Four of these hold the upper deck of a small racing quadcopter 35 mm above its lower deck, so 1,200 are needed a year. An M3 × 8 screw enters each end through a 1.6 mm plate. Over the front pair slides a camera clip with a round 6 mm bore, which may sit at any angle. A hand may push the upper deck sideways with 20 N, and in the worst case one post takes it all. The decks come off for repairs, so the threads must stand repeated use.

Hexagon bar, 5 mm across flats, is sawn to 35 mm, then turned and tapped at its ends, and a spanner can hold it while the screws are turned. Its corners measure 5.77 mm, which pass the clip's 6 mm bore.

Each screw reaches 8 - 1.6 = 6.4 mm into the post. The M3 thread is 8 mm deep in a 10 mm drilling, so the screw never bottoms. The middle stays solid.

Aluminium 6061-T6 is light and holds a thread better than plastic. With both ends held, 20 N on one post gives 20 × 35 / 2 = 350 N mm. At the threaded end the section has 33.6 mm⁴, so the stress is 350 × 2.89 / 33.6 = 30 MPa, far below the yield of about 275. Chamfers of 0.45 mm take the burr off the ends and help the clips on.

The part in CadQuery (millimetres):

```python
"""Post."""

import math
import cadquery as cq

POST_AF, POST_L, POST_EDGE = 5, 35, 0.45
POST_THREAD, POST_DRILL = 8, 10  # depths


def hexagon_bar(af, length, edge):
    """Hexagon stock with turned ends."""
    hexagon = cq.Workplane("XY").polygon(6, 2 * af / math.sqrt(3)).extrude(length)
    return (
        cq.Workplane("XY")
        .circle(af / math.sqrt(3) + 0.02)
        .extrude(length)
        .edges("%CIRCLE")
        .chamfer(edge)
        .intersect(hexagon)
    )


hole = (
    cq.Workplane("XZ")
    .polyline(
        [
            (0, 0),
            (1.5, 0),  # M3
            (1.5, -POST_THREAD),
            (1.25, -POST_THREAD),
            (1.25, -POST_DRILL),
            (0, -POST_DRILL - 0.75),
        ]
    )
    .close()
    .revolve(360, (0, 0, 0), (0, 1, 0))
)

post = (
    hexagon_bar(POST_AF, POST_L, POST_EDGE)
    .cut(hole.translate((0, 0, POST_L)))
    .cut(hole.rotate((0, 0, 0), (1, 0, 0), 180))
)

result = post
```
